A fan-cooled power supply needs the upper half of its case. Positions in mm: x from the middle, y from the output end, z from the underside.

- It closes a steel channel 286 long and 78 wide, with 1 mm walls up to z 31.6. The walls are notched at y 0-7.6 above z 16.8.
- The closed case slides in a bay of 78.8 x 40.8, whose upper +x corner is cut off at 45° by 5.
- Flush M3 screws come through both walls and hold the cover at y/z 13/20.2, 100/26.5 and 194/26.5. A fourth, at 256/26.5, passes on to a bracket inside.
- The output connector fills the end face up to z 16.9. Above it, 3.6 l/s of air must leave.
- A fan 40 square fills y 258-286 at full height, centre x -12.3.
- Three earthing clips sit on top at y 235, x -22.9, -2.2 and 18.5; legs 8 apart, 14.6 wide. Two more hook through the walls, one on each side, in slots that span y 229.5-240.5 and z 13.8-29.2.
- Yearly need: 20,000.

The outside must stay flush with the channel, so the skirts step in by 1.1 mm and run down behind its walls with 0.1 mm of play. One progressive die forms the cover from 1 mm galvanised steel. Plain 1 mm sheet holds only two turns of M3, so collars 1.1 mm high are drawn at the six holding screws and give 2.1 mm of thread. The fourth pair of holes is plain, 3.4 mm.

The chamfer takes 5.3 mm off the edge and clears the bay's corner. The front folds down to z 17.1, just above the connector, and its side tabs return through the wall notches, step in behind the walls and are screwed there. Eleven slots, 4.1 mm wide, let the air out. Nine of them run over the bend for more area. Together they open about 880 mm², so the air leaves at 3.6 l/s / 880 mm² = 4.1 m/s.

The top is cut 41 mm wide for the fan. Paired slots take the earthing clips.

CAD program (FreeCAD, mm):

```python
"""Cover."""

import FreeCAD as App
import Part
from FreeCAD import Vector
from math import cos, radians, sqrt, tan

WIDTH, HEIGHT, LENGTH = 78, 40, 286
T, BEND_R = 1, 0.8
SIDE, BEND = WIDTH / 2, T + BEND_R
KEY = 5.3
NEST = 0.1  # play between wall and skirt
JOGGLE = 33  # degrees; steps the cover one thickness in, behind the walls
JOGGLE_RUN = (T + NEST) / tan(radians(JOGGLE))
RELIEF = 1
SKIRT_Z, SKIRT_CUT_Z = 22.5, 31
SKIRT_CUTS = [(0, 19), (226, 243)]  # room for the end tabs and the side springs
SKIRT_START = {1: 1.5, -1: 5.8}
FLAP_Z, FLAP_CORNER_X, FLAP_RELIEF_Y = 17.1, 32.3, 2.6
END_TAB_TOP = 30.6
END_TAB_STEP = 5.5
END_TAB_END = 18
VENT_X, VENT_PITCH, VENT_W, VENT_R = -32.8, 6.15, 4.1, 1.4
VENTS_OVER, VENTS_SHORT = 9, 2  # slots that run over the bend, and slots that end under it
VENT_BOTTOM, VENT_TOP, VENT_BACK = 19.3, 37, 3.2
VENT_XS = [VENT_X + i * VENT_PITCH for i in range(VENTS_OVER + VENTS_SHORT)]
STEP_Y, STEP_RUN = 249.5, 4  # the pressed step before the fan
CREASE, CREASE_L = (18.5, 243), 16
SCREW_Z = 26.5
TAB_SCREW, SKIRT_SCREWS, PANEL_SCREW = (13, 20.2), [(100, SCREW_Z), (194, SCREW_Z)], (256, SCREW_Z)
M3 = 3
M3_CLEAR = 3.4
COLLAR_H = 1.1
SPRING_Y = 235
SPRING_XS = [-2.2 + i * 20.7 for i in (-1, 0, 1)]
SPRING_SLOT_L, SPRING_SLOT_W, SPRING_SLOT_PITCH = 15.4, 1.5, 9.4
FAN = 40
FAN_L = 28
FAN_X = -12.3
FAN_GAP = 0.5
FAN_CUT_W, FAN_CUT_Y = FAN + 2 * FAN_GAP, LENGTH - FAN_L - FAN_GAP
TOP = HEIGHT - T / 2
WALL = SIDE - T / 2
INNER = SIDE - 1.5 * T - NEST
KEY_LINE = SIDE + HEIGHT - KEY - T / sqrt(2)  # x + z along the chamfer
KNEE_Z = KEY_LINE - WALL - (BEND - T / 2) * (tan(radians(22.5)) + tan(radians(JOGGLE / 2)))
NOSE_X = WALL + (KEY_LINE - WALL - KNEE_Z) / (1 + 1 / tan(radians(JOGGLE)))
COVER_LINE = [(-INNER, SKIRT_Z), (-INNER, KNEE_Z - JOGGLE_RUN), (-WALL, KNEE_Z), (-WALL, TOP), (KEY_LINE - TOP, TOP),
              (NOSE_X, KEY_LINE - NOSE_X), (INNER, KNEE_Z - JOGGLE_RUN), (INNER, SKIRT_Z)]
FLAP_LINE = [(SKIRT_START[-1] - RELIEF, TOP), (T / 2, TOP), (T / 2, FLAP_Z)]
END_TAB_LINE = [(SIDE - 3, T / 2), (WALL, T / 2), (WALL, END_TAB_STEP), (INNER, END_TAB_STEP + JOGGLE_RUN), (INNER, END_TAB_END)]
STEP_LINE = [(STEP_Y - 2, TOP), (STEP_Y, TOP), (STEP_Y + STEP_RUN, TOP - T), (FAN_CUT_Y, TOP - T)]
LEFT_EDGE, LEFT_RELIEF_X, LEFT_TAB_TOP = -SIDE + 0.2, -SIDE + BEND + T / 2, HEIGHT - BEND - RELIEF
FLAP_OUTLINE = [(-SIDE + BEND, FLAP_Z), (SIDE - BEND, FLAP_Z), (SIDE - BEND, END_TAB_TOP + 2.7), (FLAP_CORNER_X, HEIGHT - BEND),
                (FLAP_CORNER_X, HEIGHT), (LEFT_EDGE, HEIGHT), (LEFT_EDGE, HEIGHT - BEND), (LEFT_RELIEF_X, HEIGHT - BEND),
                (LEFT_RELIEF_X, LEFT_TAB_TOP), (-SIDE + BEND, LEFT_TAB_TOP)]
X, Y, Z = Vector(1, 0, 0), Vector(0, 1, 0), Vector(0, 0, 1)


def strip(u, v, line, thickness=T, radius=BEND_R):
    """The section of a bent sheet in the plane of u and v, from its centre line and its inside radius."""
    r = radius + thickness / 2
    points = [Vector(*point) for point in line]
    runs = [(q - p).normalize() for p, q in zip(points, points[1:])]

    # points along the centre line, each with its direction; three for every bend
    stations = [(points[0], runs[0])]
    for corner, a, b in zip(points[1:-1], runs, runs[1:]):
        half = a.getAngle(b) / 2
        middle = corner + (b - a).normalize() * (r / cos(half) - r)
        stations += [(corner - a * (r * tan(half)), a), (middle, (a + b).normalize()), (corner + b * (r * tan(half)), b)]
    stations.append((points[-1], runs[-1]))

    left, right = [[u * (p.x - d.y * s) + v * (p.y + d.x * s) for p, d in stations] for s in (thickness / 2, -thickness / 2)]
    right.reverse()
    section = []
    for side, following in ((left, right), (right, left)):
        start = side[0]
        for i in range(1, len(side) - 1, 3):
            section.append(Part.LineSegment(start, side[i]).toShape())
            section.append(Part.Arc(side[i], side[i + 1], side[i + 2]).toShape())
            start = side[i + 2]
        section.append(Part.LineSegment(start, side[-1]).toShape())
        section.append(Part.LineSegment(side[-1], following[0]).toShape())
    return Part.Face(Part.Wire(section))


def between(x0, x1, y0, y1, z0, z1):
    """A box from its six sides."""
    return Part.makeBox(x1 - x0, y1 - y0, z1 - z0, Vector(x0, y0, z0))


def end_tab(top):
    """The tab that returns from the cover's end along a wall, and steps in behind it."""
    tab = strip(X, Y, END_TAB_LINE).translated(Z * FLAP_Z).extrude(Z * (top - FLAP_Z))
    return tab.cut(between(0, SIDE, SKIRT_START[-1] - RELIEF, END_TAB_END, END_TAB_TOP, HEIGHT))


def vent(x, top):
    """An upright slot with round ends, through the folded end."""
    r = VENT_W / 2
    low, high = VENT_BOTTOM + r, top - r
    a, b = Vector(x - r, 0, low), Vector(x + r, 0, low)
    c, d = Vector(x + r, 0, high), Vector(x - r, 0, high)
    outline = Part.Wire([
        Part.Arc(a, Vector(x, 0, VENT_BOTTOM), b).toShape(),
        Part.LineSegment(b, c).toShape(),
        Part.Arc(c, Vector(x, 0, top), d).toShape(),
        Part.LineSegment(d, a).toShape(),
    ])
    return Part.Face(outline).extrude(Y * BEND)


def cross_hole(y, z, diameter):
    """A cylinder across the whole width."""
    return Part.makeCylinder(diameter / 2, WIDTH, Vector(-SIDE, y, z), X)


cover = strip(X, Z, COVER_LINE).translated(Y * SKIRT_START[1]).extrude(Y * (LENGTH - SKIRT_START[1]))
for y0, y1 in SKIRT_CUTS:
    cover = cover.cut(between(-SIDE, SIDE, y0, y1, 0, SKIRT_CUT_Z))

# room for the folded end, the fan and the step
for sides in [
    (-SIDE, FLAP_CORNER_X + RELIEF, 0, FLAP_RELIEF_Y),
    (-SIDE, LEFT_RELIEF_X, 0, SKIRT_START[-1]),
    (FAN_X - FAN_CUT_W / 2, FAN_X + FAN_CUT_W / 2, STEP_LINE[0][0], LENGTH),
]:
    cover = cover.cut(between(*sides, 0, HEIGHT))
step_w = FAN_CUT_W - 2 * RELIEF
step = strip(Y, Z, STEP_LINE).translated(X * (FAN_X - step_w / 2)).extrude(X * step_w)
cover = cover.fuse(step)

# the folded end
outline = [Vector(x, 0, z) for x, z in FLAP_OUTLINE]
flap = (
    strip(Y, Z, FLAP_LINE)
    .translated(X * -SIDE)
    .extrude(X * WIDTH)
    .common(Part.Face(Part.makePolygon(outline + outline[:1])).extrude(Y * END_TAB_END))
)
cover = cover.fuse(flap).fuse(end_tab(END_TAB_TOP)).fuse(end_tab(LEFT_TAB_TOP).mirror(Vector(), X))
cover = cover.removeSplitter()

# outlet slots
for i, x in enumerate(VENT_XS):
    top = HEIGHT + VENT_W if i < VENTS_OVER else VENT_TOP
    cover = cover.cut(vent(x, top))
vent_tops = []
for x in VENT_XS[:VENTS_OVER]:
    vent_top = between(x - VENT_W / 2, x + VENT_W / 2, -VENT_BACK, VENT_BACK, HEIGHT - T, HEIGHT)
    upright = [edge for edge in vent_top.Edges if edge.BoundBox.ZLength > T / 2]
    vent_tops.append(vent_top.makeFillet(VENT_R, upright))
spring_slots = [
    Part.makeBox(
        SPRING_SLOT_L,
        SPRING_SLOT_W,
        T,
        Vector(x - SPRING_SLOT_L / 2, SPRING_Y + side * SPRING_SLOT_PITCH / 2 - SPRING_SLOT_W / 2, HEIGHT - T),
    )
    for x in SPRING_XS
    for side in (-1, 1)
]
crease = Part.makeBox(CREASE_L, RELIEF, 0.2, Vector(CREASE[0] - CREASE_L / 2, CREASE[1] - RELIEF / 2, HEIGHT - 0.2))
cover = cover.cut(vent_tops).cut(spring_slots).cut(crease)

# drawn collars, tapped M3, and the clearance holes for the screws that pass on to the bracket
for y, z in [TAB_SCREW, *SKIRT_SCREWS]:
    collar = Part.makeCylinder((M3 + T) / 2, COLLAR_H, Vector(INNER - T / 2 - COLLAR_H, y, z), X)
    cover = cover.fuse(collar).fuse(collar.mirror(Vector(), X))
for y, z in [TAB_SCREW, *SKIRT_SCREWS]:
    cover = cover.cut(cross_hole(y, z, M3))
cover = cover.cut(cross_hole(*PANEL_SCREW, M3_CLEAR))

result = cover.removeSplitter()
Part.show(result)
```
